The idle mixture of a small carburettor is set by a needle in a fuel jet. From the outer face of its boss, the hole is tapped M4 × 0.5 for 7 mm, continues at 2.5 mm, and narrows at 13.1 mm to the jet, 1.3 ± 0.01 mm in bore. A spring 6.4 mm across outside and 4.6 mm inside stands on the face and is 5.9 mm long at the factory setting, 1.25 turns open, where the jet must pass fuel through 0.09 mm². The dealer sets it with a flat screwdriver, up to two turns further out, and it must also close fully. It meets petrol and vibration. Each year takes 200,000.

An opening of 0.09 mm² in a 1.3 mm jet is a ring only 0.02 mm wide, so the taper must be slender. With a half angle of 2°, 1.25 turns withdraw the needle 0.625 mm and open 0.022 mm all round: π × 1.3 × 0.022 is 0.09 mm². At 7° the same ring would come at a third of a turn, too coarse to set.

A slender taper moves its seat 0.14 mm for each 0.01 mm of jet size, which the gauged jet allows. A 0.3 mm chamfer leads the point in.

The dealer's range sets the length of the taper. Two turns further out withdraw the needle 3.25 × 0.5 = 1.625 mm, so the taper reaches 1.9 mm past its seat; the 0.275 mm to spare covers the 0.14 mm by which the seat may move. A taper of 1.2 mm would leave the jet 1.15 turns beyond the factory setting, and from there the opening would leap from 0.17 mm² to about 1.1 mm², where no idle can be set. Shut, the point with its chamfer stands 2.2 mm deep in the jet, which is drilled 3.4 mm deep.

The needle is turned from free-cutting steel 11SMnPb30 and blackened. Behind the taper a 2.4 mm stem clears the 2.5 mm hole, followed by the M4 thread and a plain 4 mm shank inside the spring.

The head is 5.6 mm across, so the spring bears on it and loads the thread. Its slot is 1.5 mm wide and 1.6 mm deep.

The model, in FreeCAD:

```python
"""Low needle, which sets the idle mixture.

The origin is under the head and z points out of the boss; at the factory setting the boss face lies at z = -5.9.
"""

from math import radians, tan

import FreeCAD as App
import Part
from FreeCAD import Vector

BOSS_X = 19.5
NEEDLE_PITCH = 0.5
NEEDLE_SPRING, NEEDLE_HEAD, NEEDLE_SLOT = (0.9, 6.4, 5.9), (5.6, 3.4), (1.5, 1.6)
JET_X, GALLERY_D, NEEDLE_TURNS = 6.4, 2.5, 1.25  # the needle is set so many turns off its seat
LOW_JET = (1.3, 2)
NEEDLE_TAPER, NEEDLE_LEAD = (-1.9, 0.8), 0.3  # ends of the taper from where it seats, and the chamfer that leads it into its jet

NEEDLE_SEATED = JET_X + NEEDLE_TURNS * NEEDLE_PITCH - BOSS_X - NEEDLE_SPRING[2]  # where the taper is as wide as the jet
NEEDLE_THREAD = (-11.5, -4)


def needle_profile(jet_d, taper):
    """The outside of a mixture needle from its tip to its head."""
    stem, head, (start, _) = GALLERY_D / 2 - 0.05, NEEDLE_HEAD[0] / 2, NEEDLE_THREAD
    (r, tip), root = [(jet_d / 2 + z * tan(radians(taper)), NEEDLE_SEATED + z) for z in NEEDLE_TAPER]
    point = [(r - NEEDLE_LEAD, tip - NEEDLE_LEAD), (r, tip), root]
    return [*point, (stem, NEEDLE_SEATED + 2.6), (stem, start), (1.6, start), (2, start + 0.4), (2, 0), (head, 0), (head, NEEDLE_HEAD[1] - 0.2), (head - 0.2, NEEDLE_HEAD[1])]


profile = needle_profile(*LOW_JET)

slot = Part.makeBox(
    2 * NEEDLE_HEAD[0], NEEDLE_SLOT[0], NEEDLE_HEAD[1],
    Vector(-NEEDLE_HEAD[0], -NEEDLE_SLOT[0] / 2, NEEDLE_HEAD[1] - NEEDLE_SLOT[1]),
)

points = [Vector(r, 0, z) for r, z in [(0, profile[0][1]), *profile, (0, NEEDLE_HEAD[1])]]
outline = Part.makePolygon([*points, points[0]])
result = Part.Face(outline).revolve(Vector(0, 0, 0), Vector(0, 0, 1), 360).cut(slot)
Part.show(result)
```
